The shaft asked for here carries a band saw's drive wheel and the worm wheel that turns it. Positions in mm from the band's middle plane, forward positive:
- Rear taper bearing 30208, bore 40: −150 to −130.
- Worm wheel's steel hub, bore 55: −124 to −76; keys 16 x 10 x 45.
- Spacer, then front taper bearing 30210, bore 50: −68 to −46.
- Lip seal 50 x 72 x 8: −43 to −35.
- Drive wheel's iron hub, bore 45: −30 to 32; keys 14 x 9 x 56. A lock nut M40 x 1.5, 9 thick, clamps it from the front. A cap on the hub, hollow as far as 44, covers nut and shaft end and carries the grease nipple.
- Band pull: 11 kN across the shaft at 0.
- Torque at the slowest speed, before losses: 14.7 N m x 234/88 x 25 = 977 N m.
- 21 to 55 rpm, daily use.
- The front bearing stands above the gearbox oil. Its grease comes from a nipple on the axis, in front.
- 300 a year.

The overhung band pull bends the shaft most at the front bearing. Taken to the bearing's far edge it makes 11 kN x 68 mm = 748 N m, and on 50 mm that is 748,000 / 12,270 = 61 N/mm² in bending. C45 suits this. The shaft is turned, its bearing and hub seats are ground, and the seal's track is hardened against wear.

A 64 mm collar locates the worm wheel. From there the steps fall from 55 to 50, 45 and 40 mm, so each piece ahead of the collar slides on from the front. The 55 mm seat and the wheel's seat each end 0.5 mm inside their hubs, so spacer and nut press on the hubs and not on the shaft.

Each hub gets two keys, set opposite. At the wheel, 977,000 / 22.5 / 2 on 42 x 3.5 mm of flank is 148 N/mm². One key alone would double that, which is too much for an iron hub.

A 10 mm bore from the front and a 3 mm cross hole bring grease to the gap between front bearing and seal.

The part in build123d (millimetres):

```python
"""Output shaft."""

import math
from build123d import *

G18 = 9.73
G14 = 13.16
SNUG = 0.01
BARREL_D = 90
PISTON_THREAD = 27
HUB_W0 = -30
HUB_W1 = 32
NUT_W = HUB_W1  # with the cap off, the lock nut stands free for a hook spanner
WORM_W = -100
GEAR_W0, GEAR_W1, FRONT_SEAT, REAR_SEAT = -124, -76, -46, -150
TAPER = {"30206": (30, 62, 17.25, 16, 14), "30208": (40, 80, 19.75, 18, 16), "30210": (50, 90, 21.75, 20, 17), "32008": (40, 68, 19, 19, 14.5)}  # bore, outside, width, cone, cup
KEYS = {28: (8, 7, 4, 3.3), 45: (14, 9, 5.5, 3.8), 55: (16, 10, 6, 4.3)}  # DIN 6885: width, height, depth in shaft and in hub
KEY_CORNERS = {28: (0.2, 0.3), 45: (0.3, 0.5), 55: (0.3, 0.5)}  # DIN 6885: the radius at the seat's floor, the key's chamfer
METRIC = {4: (0.7, 4.5, 7, 3, 7, 2.8, 3.2), 5: (0.8, 5.5, 8.5, 4, 8, 3.5, 4.7), 6: (1, 6.6, 10, 5, 10, 4, 5.2), 8: (1.25, 9, 13, 6, 13, 5.3, 6.8),
          10: (1.5, 11, 16, 8, 16, 6.4, 8.4), 12: (1.75, 13.5, 18, 10, 18, 7.5, 10.8), 16: (2, 17.5, 24, 14, 24, 10, 14.8), 20: (2.5, 22, 30, 17, 30, 12.5, 18)}
PITCHES = {G18: 0.907, G14: 1.337, PISTON_THREAD: 1.5, 36: 1.5, 40: 1.5, BARREL_D: 2, **{d: sizes[0] for d, sizes in METRIC.items()}}
X, Y, Z = Vector(1, 0, 0), Vector(0, 1, 0), Vector(0, 0, 1)
CUT = Mode.SUBTRACT
AXIS = [(0, 0)]


def across(axis, at):
    return {"x": Plane.YZ.offset(at), "y": Plane.XZ.offset(-at), "z": Plane.XY.offset(at)}[axis]


def raise_sketch(sketch, axis, start, end, mode, draft=0):
    extrude(sketch.sketch, amount=end - start, dir={"x": X, "y": Y, "z": Z}[axis], taper=draft, mode=mode)


def round_corners(outline, corners):
    for r in sorted({c[2] for c in corners if len(c) > 2 and c[2]}):
        vertices = outline.vertices()
        fillet([min(vertices, key=lambda v: math.dist((v.X, v.Y), c[:2])) for c in corners if c[2:] == (r,)], r)


def rounds(axis, places, d, start, end, mode=Mode.ADD, draft=0):
    with BuildSketch(across(axis, start)) as circles:
        with Locations(*places):
            Circle(d / 2)
    raise_sketch(circles, axis, start, end, mode, draft)


def holes(axis, places, d, start, end):
    rounds(axis, places, d, start, end, CUT)


def slots(axis, places, length, width, turn, start, end, mode=CUT):
    with BuildSketch(across(axis, start)) as outline:
        with Locations(*places):
            SlotOverall(length, width, rotation=turn)
    raise_sketch(outline, axis, start, end, mode)


def turned(profile, mode=Mode.ADD):
    """A closed profile of (diameter, z) or (diameter, z, radius), revolved about z."""
    corners = [(d / 2, *rest) for d, *rest in profile]
    with BuildSketch(Plane.XZ) as section:
        Polygon(*[c[:2] for c in corners], align=None)
        round_corners(section, corners)
    revolve(section.sketch, Axis.Z, mode=mode)


def stepped(start, *steps, lead=1):
    """A shaft along z of steps (diameter, end), chamfered at both ends."""
    ends = [start, *(z for _, z in steps)]
    side = [(d, z) for (d, _), a, b in zip(steps, ends, ends[1:]) for z in (a, b)]
    (d0, z0), (d1, z1) = side[0], side[-1]
    turned([(0, z0), (d0 - 2 * lead, z0), (d0, z0 + lead), *side[1:-1], (d1, z1 - lead), (d1 - 2 * lead, z1), (0, z1)])


def ring_groove(mouth, floor, levels):
    """About z, from one diameter to the other."""
    turned(frame_of((mouth, floor), levels), CUT)


def relief(d, shoulder, way, inside=False):
    """The sizes of the groove in which a thread runs out, that way from its shoulder."""
    return d, d + 0.5 if inside else round(d - 1.5 * PITCHES[d], 1), (shoulder, shoulder + 2 * way * PITCHES[d])


def keyseat(d, middle, length, count=1):
    with BuildPart(mode=Mode.PRIVATE) as seat:
        slots("x", [(0, middle)], length, KEYS[d][0], 90, d / 2 - KEYS[d][2], d / 2 + 1, Mode.ADD)
        fillet(seat.faces().sort_by(Axis.X)[0].edges(), KEY_CORNERS[d][0])
    with PolarLocations(0, count):
        add(seat.part, mode=CUT)


def frame_of(us, vs, r=0):
    return [(us[0], vs[0], r), (us[1], vs[0], r), (us[1], vs[1], r), (us[0], vs[1], r)]


SHAFT_END, NUT_SHOULDER = NUT_W + 11, NUT_W - 0.5
OUTPUT_STEPS = [(40 + SNUG, REAR_SEAT + TAPER["30208"][2]), (55, GEAR_W0 - 4), (64, GEAR_W0), (55 - SNUG, GEAR_W1 - 0.5), (50 + SNUG, HUB_W0), (45 - SNUG, NUT_SHOULDER), (40, SHAFT_END)]
OUTPUT_KEYS, KEY_TURNS = [(55, WORM_W, 45), (45, 1, 56)], (0, 180)
GREASE_WAY, GREASE_HOLE = 10, 3  # from the hub cap's nipple to the front bearing, which stands above the oil

with BuildPart() as shaft:  # M40 x 1.5 at the front
    stepped(REAR_SEAT, *OUTPUT_STEPS)
    ring_groove(*relief(40, NUT_SHOULDER, 1))
    for key in OUTPUT_KEYS:
        keyseat(*key, len(KEY_TURNS))
    holes("z", AXIS, GREASE_WAY, FRONT_SEAT - GREASE_HOLE, SHAFT_END)
    holes("y", [(0, FRONT_SEAT)], GREASE_HOLE, 0, TAPER["30210"][0])

result = shaft.part
```
